- What it does: carries the tail of a six-legged walking robot and pushes it along, swinging 35° each way about a vertical servo shaft.
- Datum: the shaft's axis at the horn's outer face, which looks down, 25.1 mm above the floor.
- The horn's arm is 2.5 mm thick. It has two slots 6.5 mm either side of the axis, open to one edge, and a 7 mm hub standing 1.7 mm proud on its inner face. The servo's collar is 2.1 mm above that inner face.
- The feet touch the floor 74 mm to each side and 53 mm behind the axis. Each is a push-on foot that grips 6 mm of straight 1.2 mm wire.
- Worst load on one foot: 0.47 N down, with 0.38 N of friction sideways.
- A sag of up to 6 mm under that load is acceptable.
- Dry rooms. 3,000 pairs a year, finished before they reach the bench, apart from one simple fold.

The load acts 86 mm from the slot, so bending settles the material. Together the two forces make 0.60 N, and 0.60 N × 86 mm / 0.17 mm³ = 300 MPa. Half-hard 304 stainless has a proof stress of 750 MPa, and it can still be folded once.

Both legs are one wire, bent by machine. From each slot it runs 43 mm level, along the horn's face, 42° behind the arm's line. At an 8 mm radius knee it turns down 32° and 8° outward, then runs straight into the foot. The flat first stretch puts the whole drop into the shin. Under the robot's weight the shin sits at 28°; a wire bent to that shape would give, and its feet would not bear their share. The knee is therefore bent 4° further, which sets the free feet 2.9 mm lower, so that all six feet bear. The model shows the wire free of that weight. The shin keeps its standing length, 46.6 mm from the knee's corner to the wire's end. That is why `REAR_LEG` holds the standing 28° and `REAR_CAMBER` adds the rest: a 32 in `REAR_LEG` with no camber would end the foot at the floor, shorten the shin by 5.5 mm and undo the correction.

Between the slots the wire forms an apex of 4.08 mm radius. It slides into the horn standing up and is then folded round the hub. Lying on the arm, it leaves 0.9 mm to the servo's collar. The downward load bends the leg about 5 mm, which is within the limit.

The model, in CadQuery:

```python
"""Rear legs, as locked in the horn and free of the robot's weight.
The origin is on the shaft's axis, 15.4 mm above the horn's outer face; x runs along the horn's arm, y to the rear, z down."""

from math import asin, cos, radians, sin, tan
import cadquery as cq

REAR_TURN = 7
BLOCK_Z = 32  # underside of the block above the floor
SERVO_L = 22.8
SERVO_UP = 6.8
SERVO_AXIS = 6.1  # output from the nearer end
EAR_T = 2.5
COLLAR_H = 4
SERVO_FAR = SERVO_L - SERVO_AXIS  # output from the farther end
HUB_D = 7
HUB_H = 4.2
SLOT_X = 6.5
SEAT_T = 2.5
HUB_LOW = SERVO_UP + COLLAR_H + 0.4
HORN_TOP = HUB_LOW + HUB_H
BLOCK_L = 23
STEP_H = 6
WIRE_D = 1.2
LOCK_R, KNEE_R = 1.5 * WIRE_D, 8
LOCK_BITE = 0.02  # by how much the wire pinches each face of the arm, the slots' floors and the hub
APEX_R = (HUB_D + WIRE_D) / 2 - LOCK_BITE
REAR_LEG = [(43, 42, 0), (None, 34, 28)]  # as it stands under the robot's weight
REAR_CAMBER = 4  # the knees are bent so much further than they stand, so that all six feet bear
FOOT_STEM = 3.4
FOOT_H = 9
FOOT_TIP_R = 0.8
FOOT_GRIP = 6


def on_block(x, y):
    """A point of the block's outline, in the robot's middle plane."""
    return cq.Vector(0, BLOCK_L / 2 - x, BLOCK_Z + y)


REAR = cq.Plane(
    origin=on_block(-SERVO_FAR, STEP_H + EAR_T),
    xDir=(-cos(radians(REAR_TURN)), -sin(radians(REAR_TURN)), 0),
    normal=(0, 0, -1),
)


def leg_way(heading, lift):
    return cq.Vector(cos(radians(heading)) * cos(radians(lift)), sin(radians(heading)) * cos(radians(lift)), sin(radians(lift)))


def leg_line(stretches, horn):
    """One leg's knees from the horn outward and the top of its foot; the foot just touches the floor."""
    points = [cq.Vector(SLOT_X, 0, HORN_TOP + WIRE_D / 2 - LOCK_BITE)]
    for length, heading, lift in stretches[:-1]:
        points.append(points[-1] + leg_way(heading, lift) * length)
    way = leg_way(*stretches[-1][1:])
    knee = horn.toWorldCoords(points[-1])
    fall = knee.z - horn.toWorldCoords(points[-1] + way).z
    sole = (FOOT_H - FOOT_TIP_R) * fall + (FOOT_STEM / 2 - FOOT_TIP_R) * (1 - fall ** 2) ** 0.5 + FOOT_TIP_R
    return points, points[-1] + way * ((knee.z - sole) / fall)


def whole_wire(stretches, horn, root, apex_way):
    """Corners and bend radii: up one leg, through its slot to the height root, out along apex_way round the apex, and down the other leg."""
    points, foot = leg_line(stretches, horn)
    heading, lift = stretches[-1][1:]
    end = points[-1] + leg_way(heading, lift + REAR_CAMBER) * ((foot - points[-1]).Length + FOOT_GRIP)  # the shin keeps its standing length
    half = [(end, 0), *((p, KNEE_R) for p in points[:0:-1]), (points[0], LOCK_R), (cq.Vector(SLOT_X, 0, root), LOCK_R)]
    apex = cq.Vector(0, 0, root) + cq.Vector(apex_way) * (SLOT_X * tan(asin(APEX_R / SLOT_X)))
    return [*half, (apex, APEX_R), *((cq.Vector(-p.x, p.y, p.z), r) for p, r in half[::-1])]


def wire_corners(stretches, horn):
    """As locked: the apex lies on the arm's back and hugs the hub."""
    return whole_wire(stretches, horn, HORN_TOP - SEAT_T - WIRE_D / 2 + LOCK_BITE, (0, 1, 0))


corners = wire_corners(REAR_LEG, REAR)

edges = []
here = corners[0][0]
for (before, _), (corner, radius), (after, _) in zip(corners, corners[1:], corners[2:]):
    come, go = (corner - before).normalized(), (after - corner).normalized()
    setback = radius * tan(come.getAngle(go) / 2)
    bend = corner - come * setback
    edges.append(cq.Edge.makeLine(here, bend))
    here = corner + go * setback
    edges.append(cq.Edge.makeTangentArc(bend, come, here))
edges.append(cq.Edge.makeLine(here, corners[-1][0]))
path = cq.Wire.assembleEdges(edges)

result = (
    cq.Workplane(cq.Plane(origin=corners[0][0], normal=corners[1][0] - corners[0][0]))
    .circle(WIRE_D / 2)
    .sweep(path, transition="transformed")
)
```
